- Holds a cable conduit behind the turning column of a robot, and turns with it.
- Datum: the column's axis, and the underside of an ear at its back. x is right.
- The ear has two M8 threads, 258 mm behind the axis, at x −70 and 70.
- The conduit, 35 mm across, runs sideways 375 mm behind the axis and 58 mm above the datum. Two clamps on M8 stems hold it, at x 14 and x 208.
- A fixed box passes underneath: keep everything within 27 mm below the datum.
- Load: under 100 N of conduit, shaken at every start and stop.
- 100 a year, indoors.

The clamps sit 117 mm behind the screws, and little height is free below. A flat plate under the ear suits that: 5 mm of sheet and 8 mm of screw head use about half of the room.

Beside the screw holes some 198 mm of plate is left. There 100 N × 117 mm gives roughly 14 MPa, so S235 is enough. Shaking matters more than strength, so the rear edge is bent up square, which stiffens the plate from side to side, toward the outer clamp. It does nothing for the 117 mm between screws and clamps. There the flat sheet bends alone: taken as 198 mm wide throughout, it gives 100 N × 117³ / (3 × 210,000 × 2,060), or about 0.12 mm. It also twists, since with half the load on each clamp the middle of the load lies 111 mm to the right: 100 N × 111 × 117 / (80,000 × 8,250) is 0.002 rad, which lowers the outer clamp, 208 mm out, by another 0.4 mm. Some 0.5 mm in all is still little for a conduit. This flange is 41 mm high at its sides and 73 mm between the clamps, where it also screens the conduit from behind. It has one slot, 69 by 10 mm, placed clear of the bend.

The plan narrows toward the ear and reaches out to the right for the outer clamp. Two 9 mm holes take the ear's screws. The stems screw into M8 threads in the sheet, and thin nuts can lock them from below. The piece is laser cut, bent with a 6 mm inside radius, and painted.

The part in FreeCAD (millimetres):

```python
"""Conduit bracket."""

import math
import FreeCAD as App
import Part
from FreeCAD import Vector

DOWN = Vector(0, 0, -1)
CLEARANCE = {8: 9}  # ISO 273, medium


def oblong(u0, u1, v0, v1, r=0):
    return [(u0, v0, r), (u1, v0, r), (u1, v1, r), (u0, v1, r)]


SHEET_BREAK = 0.3
EAR_SCREWS = [(-70, -258), (70, -258)]
CONDUIT_Y = -375
BRACKET_T, BRACKET_BEND, BRACKET_BACK = 5, 6, -410
BRACKET_SECTION = [
    (BRACKET_BACK, 73),
    (BRACKET_BACK, -BRACKET_T, BRACKET_BEND + BRACKET_T),
    (-243, -BRACKET_T),
    (-243, 0),
    (BRACKET_BACK + BRACKET_T, 0, BRACKET_BEND),
    (BRACKET_BACK + BRACKET_T, 73),
]
BRACKET_PLAN = [(-150, BRACKET_BACK), (195, BRACKET_BACK), (195, -394), (225, -394, 6), (225, -350, 10), (95, -243, 8), (-95, -243, 8), (-150, -350, 10)]
BRACKET_FACE = [(-150, -BRACKET_T), (225, -BRACKET_T), (225, 41), (190, 41), (190, 73, 4), (27, 73, 4), (27, 41), (-150, 41, 4)]
BRACKET_SLOT = oblong(114, 183, 18, 28, 3)  # kept clear of the bend
BRACKET_HOLES = [(x, CONDUIT_Y) for x in (14, 208)]  # M8, tapped through

SEEN_FROM_ABOVE = App.Rotation()
SEEN_FROM_SIDE = App.Rotation(Vector(1, 1, 1), 120)  # outlines in y and z; its normal points to +x
SEEN_FROM_BACK = App.Rotation(Vector(1, 0, 0), 90)  # outlines in x and z; its normal points backward


def outline(points):
    """A face through corners (u, v) or (u, v, radius)."""
    spots = [Vector(p[0], p[1], 0) for p in points]
    corners, arcs = [], []
    for k, p in enumerate(points):
        spot = spots[k]
        r = p[2] if len(p) > 2 else 0
        if not r:
            corners.append((spot, spot))
            continue
        a = (spots[k - 1] - spot).normalize()
        b = (spots[(k + 1) % len(spots)] - spot).normalize()
        half = a.getAngle(b) / 2
        start = spot + a * (r / math.tan(half))
        end = spot + b * (r / math.tan(half))
        middle = spot + (a + b).normalize() * (r / math.sin(half) - r)
        corners.append((start, end))
        arcs.append((k, Part.Arc(start, middle, end).toShape()))
    arcs = dict(arcs)
    edges = []
    for k, (start, end) in enumerate(corners):
        edges.append(Part.LineSegment(corners[k - 1][1], start).toShape())
        if k in arcs:
            edges.append(arcs[k])
    return Part.Face(Part.Wire(edges))


def prism(points, z0, z1, view=SEEN_FROM_ABOVE):
    """Extrudes an outline from z0 to z1 along the view's normal."""
    face = outline(points)
    face.translate(Vector(0, 0, z0))
    solid = face.extrude(Vector(0, 0, z1 - z0))
    return solid.transformed(App.Placement(Vector(0, 0, 0), view).toMatrix())


def drill(spots, d):
    """Cutters for holes down through the sheet."""
    return [Part.makeCylinder(d / 2, BRACKET_T, Vector(x, y, 0), DOWN) for x, y in spots]


def conduit_bracket_blank():
    bracket = prism(BRACKET_SECTION, -160, 230, SEEN_FROM_SIDE)
    bracket = bracket.common(prism(BRACKET_PLAN, -BRACKET_T, 80))
    bracket = bracket.common(prism(BRACKET_FACE, 230, -BRACKET_BACK, SEEN_FROM_BACK))
    bracket = bracket.cut(prism(BRACKET_SLOT, 230, -BRACKET_BACK, SEEN_FROM_BACK))
    for tool in drill(BRACKET_HOLES, 8) + drill(EAR_SCREWS, CLEARANCE[8]):
        bracket = bracket.cut(tool)
    return bracket.removeSplitter().Solids[0]


blank = conduit_bracket_blank()
thick = BRACKET_T
bend_length = 195 + 150

# The rims of the sheet, without the hole rims, the bend lines and the edges as long as the sheet is thick
rims = [
    e for e in blank.Edges
    if not e.isClosed()
    and abs(e.Length - thick) > 0.01
    and abs(e.Length - bend_length) > 0.01
]

result = blank.makeChamfer(SHEET_BREAK, rims)
Part.show(result)
```
